One large push button starts and stops a small desk vacuum. Heights here count from the top of its switch's plunger at rest, on the common axis.

The switch is 6 mm square. Its soft 3 mm plunger clicks at 0.4 mm under 3.5 N, returns by itself, and is flush with the housing at −0.9 mm. The board lies at −3.5 mm, with parts up to 1 mm high round the switch. The shell above has a 19.3 mm hole with its outer skin at +1.2 mm. Under the hole's edge is a stop face at +0.1 mm, in a pocket 21.8 mm across.

The button must never fall out or hold the switch down, and should stand slightly proud. A heavy thumb gives 50 N. We make 100,000 vacuums a year, one button each.

The soft plunger cannot carry 50 N, so the button needs a firm stop past the click. A central pad 5 mm across, wider than the plunger, lands on the switch housing at 0.9 mm. The thumb then presses on about 12 mm², or 4 MPa, which ABS carries easily.

The cap is 18.5 mm across, leaving a 0.4 mm gap in the hole, and its lightly crowned top stands at +2.2 mm. Lower down a collar 0.2 mm larger in radius centres it in the hole at rest, out of sight.

A flange 21 mm across keeps it captive under the shell. At rest the flange lies 0.3 mm below the stop face, so the shell never pushes the button on to the switch. Fully pressed, it still clears the board by 1.4 mm, and would clear parts 1 mm high by 0.4 mm. Pressed hard at its edge, though, the cap tips by about 5° between the pad's rim and the stop face, and the flange then dips 0.3 mm too low for such parts. The board's designer is therefore asked to keep a ring from 14 to 22 mm across, centred on the switch, free of parts, which leaves the tipped flange 0.7 mm above the bare board. Parts up to 1 mm high can stand inside the ring and outside it.

It is a hollow ABS moulding with 1.6 mm walls, round throughout, and needs no slides. The mould parts at the flange's top, where neither the line nor the gate shows.

The model, in build123d:

```python
"""Button. Origin: the top of the flange, 0.2 below the top of the switch's plunger at rest.

BUTTON_TOP, FLANGE_Z and MAIN_Z count from a level 32 below the plunger's top.
"""

from math import radians, tan
from build123d import *

DRAFT, RIB_DRAFT = 1, 0.6  # degrees
PLAY = 0.2  # between mouldings
LEAD_IN = 0.3
BUTTON_D = 18.5
BUTTON_TOP = 34.2
BUTTON_CROWN = 0.15
BUTTON_EDGE_R = 0.6
BUTTON_WALL, BUTTON_COLLAR_H = 1.6, 0.9
BUTTON_PAD_D = 5  # wider than the switch's soft plunger: past the click it lands on the switch's housing, which takes a heavy thumb
FLANGE_R, FLANGE_T, FLANGE_Z = 10.5, 1, 31.8  # keeps the cap captive
PCB_T = 1
MAIN_Z = 27.5
SWITCH_H = 3.5


def lean(height, angle=DRAFT):
    """How far a wall leans over that height."""
    return height * tan(radians(angle))


def turned(*corners):
    """A ring or disc about z, from the corners (radius, height) of its section."""
    with BuildPart() as ring:
        with BuildSketch(Plane.XZ):
            with BuildLine():
                Polyline(*corners, close=True)
            make_face()
        revolve(axis=Axis.Z)
    return ring.part


def pin(diameter, foot, tip):
    """A drafted round pin or core, that diameter at its tip and wider at its foot."""
    return turned((0, foot), (diameter / 2 + lean(abs(tip - foot), RIB_DRAFT), foot), (diameter / 2, tip), (0, tip))


def circles_at(part, height):
    """The round edges at that height, smallest first."""
    edges = part.edges().filter_by(GeomType.CIRCLE).filter_by_position(Axis.Z, height - 0.01, height + 0.01)
    return edges.sort_by(SortBy.RADIUS)


r, top = BUTTON_D / 2, BUTTON_TOP - FLANGE_Z
ceiling = top - BUTTON_CROWN - BUTTON_WALL
with BuildPart() as button:
    with BuildSketch(Plane.XZ) as section:
        with BuildLine():
            TangentArc((0, top), (r, top - BUTTON_CROWN), tangent=(1, 0))
            Polyline((r, top - BUTTON_CROWN), (r, BUTTON_COLLAR_H), (r + PLAY, BUTTON_COLLAR_H - PLAY), (r + PLAY, 0), (FLANGE_R, 0),
                     (FLANGE_R, -FLANGE_T), (r - BUTTON_WALL, -FLANGE_T), (r - BUTTON_WALL - lean(ceiling + FLANGE_T), ceiling), (0, ceiling), (0, top))
        make_face()
        fillet(section.vertices().sort_by(Axis.Y)[-2], BUTTON_EDGE_R)
    revolve(axis=Axis.Z)
    add(pin(BUTTON_PAD_D, ceiling, MAIN_Z + PCB_T + SWITCH_H - FLANGE_Z))
    fillet(circles_at(button, ceiling), LEAD_IN)

result = button.part
```
